This is the straight link between a robot's elbow and wrist. Datum: centre of the elbow's face, z toward the wrist; positions are (x, y).

- Elbow face, z = 0: Ø88, recess Ø50 × 2.5, six M5 threads on Ø62 from 0°, pin Ø4 at (33.3, 8.9).
- Wrist face, z = 450: Ø86, recess Ø34 × 2.5, pin Ø4 at (-33.3, 8.9). Four M5 screws come out of it at (27, ±11) and (-21, ±11), leaning 28° so that their heads lie further out in x, and reach 11 past the face.
- Six Ø10 tubes stand inside on the elbow screws' axes and end 1 short of the wrist face. They lead screws and driver down from there.
- A cable bundle about 5 thick runs along the axis.
- Bending: 200 Nm peak at the elbow.
- No screw may show outside.

Wiped down, knocked. 200 a year; no tool over €8,000.

Both ends need thick walls for screws, and the middle needs only a thin tube. Sand casting in A356 gives that in one piece, with a pattern that fits the tool limit. The ends are turned and then drilled in a jig, and the outside is painted.

The tube tapers from Ø88 to Ø86 with 4 mm walls. At the elbow, Ø88 over Ø80 has 21,200 mm³, so 200 Nm gives 9.4 MPa.

The elbow wall is 9 mm thick, with a seat turned inside for the screw heads. The guide tubes stand on this seat too. Ø72 would do for the heads, but Ø10 tubes on Ø62 reach just as far, and a tube could catch on the 2 mm step round the seat and stand 1 mm proud of the wrist face. So the seat is Ø73.5, which gives the tubes 0.75 mm of room a side and also keeps the step clear of the pin's hole, which reaches just past Ø73. The wrist wall is 11 mm. Along a 28° slant that makes 12.5 mm, so the screws find thread over their whole 11 mm. Six Ø10.1 holes through the wrist wall hold the guide tubes, with 0.05 mm of room a side for adhesive.

Short spigots, Ø50 and Ø34, centre both joints. Openings of Ø44 and Ø28 pass the core and later the cable.

CAD program (CadQuery, mm):

```python
"""Forearm."""

import math
import cadquery as cq

FOREARM = 586
SLIP = 0.03
BOND = 0.05
LEAD_IN = 0.5
CLEAR = {2: 2.4, 2.5: 2.9, 3: 3.4, 4: 4.5, 5: 5.5, 6: 6.6, 8: 9, 12: 13.5, 16: 17.5}
CAP_HEADS = {2: (3.8, 1.5), 2.5: (4.5, 2), 3: (5.5, 2.5), 4: (7, 3), 5: (8.5, 4), 6: (10, 5), 8: (13, 6)}  # head, key
PILOT_DEPTH = 2.5
STOCK = 2  # left on cast faces that are machined

SMALL_D, SMALL_BRANCH_X = 86, 52  # the wrist's housing: its diameter, and from its axis to the face on the forearm
ELBOW_REACH = 84
FOREARM_D = 88
FOREARM_WALL = 4
FOREARM_LENGTH = FOREARM - ELBOW_REACH - SMALL_BRANCH_X

# the elbow's end
FACE_PILOT, FACE_PORT, FACE_WALL = 50, 44, 9
FACE_DOWEL = 4
SCREW_COUNT, SCREW, SCREW_PCD = 6, 5, 62

# the wrist's end
WRIST_PILOT, WRIST_PORT, WRIST_WALL = 34, 28, 11

# its screws lean toward the housing's two open ends
SLANT_SCREW, SLANT_ANGLE, SLANT_ROOM = 5, 28, 16
SLANT_SPOTS = [(-27, -11), (21, -11), (21, 11), (-27, 11)]

CHUTE_D = 10  # tubes that lead each of the elbow's screws, and a 500 long driver, down the forearm onto its seat
FOREARM_DOWEL = (34.5, 15)


def polar(radius, angle):
    return radius * math.cos(math.radians(angle)), radius * math.sin(math.radians(angle))


def level(z):
    return cq.Workplane("XY", origin=(0, 0, z))


def forearm_wall(wall, z0, z1):
    """The forearm's tapered body, a wall's thickness in from its outside."""
    return (
        cq.Workplane("XZ")
        .polyline([(0, z0), (FOREARM_D / 2 - wall, z0), (SMALL_D / 2 - wall, z1), (0, z1)])
        .close()
        .revolve(360, (0, 0, 0), (0, 1, 0))
    )


def spigot(pilot, z, way):
    """The pilot on a tube's end at z, pointing up (1) or down (-1)."""
    return (
        level(z)
        .circle((pilot - SLIP) / 2)
        .extrude(way * (PILOT_DEPTH - 0.5))
        .faces(">Z" if way > 0 else "<Z")
        .edges()
        .chamfer(LEAD_IN)
    )


low, high = FACE_WALL + STOCK, FOREARM_LENGTH - WRIST_WALL
through = WRIST_WALL + 1
seat_d = SCREW_PCD + CAP_HEADS[SCREW][0] + 1.5

arm = (
    forearm_wall(0, 0, FOREARM_LENGTH)
    .edges("%CIRCLE")
    .chamfer(LEAD_IN)
    .union(spigot(FACE_PILOT, 0, -1))
    .union(spigot(WRIST_PILOT, FOREARM_LENGTH, 1))
)

# the room inside, and the ports into it
arm = (
    arm.cut(forearm_wall(FOREARM_WALL, low, high).edges("%CIRCLE").fillet(3))
    .cut(level(-3).circle(FACE_PORT / 2).extrude(low + 4))
    .cut(level(high - 1).circle(WRIST_PORT / 2).extrude(WRIST_WALL + 4))
)

# the chutes stand on this seat too, with 0.75 of room a side
arm = arm.cut(level(FACE_WALL).circle((seat_d + 1.5) / 2).extrude(2 * STOCK))

# the elbow's screws, and their chutes
arm = arm.cut(
    level(0).polarArray(SCREW_PCD / 2, 0, 360, SCREW_COUNT).circle(CLEAR[SCREW] / 2).extrude(FACE_WALL)
)
arm = arm.cut(
    level(FOREARM_LENGTH)
    .polarArray(SCREW_PCD / 2, 0, 360, SCREW_COUNT)
    .circle(CHUTE_D / 2 + BOND)
    .extrude(-through)
)

# a dowel in each end
dowel_x, dowel_y = polar(*FOREARM_DOWEL)
for x, z in ((dowel_x, 0), (-dowel_x, FOREARM_LENGTH - through)):
    arm = arm.cut(level(z).center(x, dowel_y).circle((FACE_DOWEL + SLIP) / 2).extrude(through))

# the wrist's leaning screws
for x, y in SLANT_SPOTS:
    lean = math.radians(math.copysign(SLANT_ANGLE, x))
    plane = cq.Plane(
        origin=(-x, y, FOREARM_LENGTH),
        xDir=(0, 1, 0),
        normal=(-math.sin(lean), 0, math.cos(lean)),
    )
    arm = arm.cut(
        cq.Workplane(plane).workplane(offset=2).circle(SLANT_SCREW / 2).extrude(-(SLANT_ROOM + 1))
    )

result = arm
```
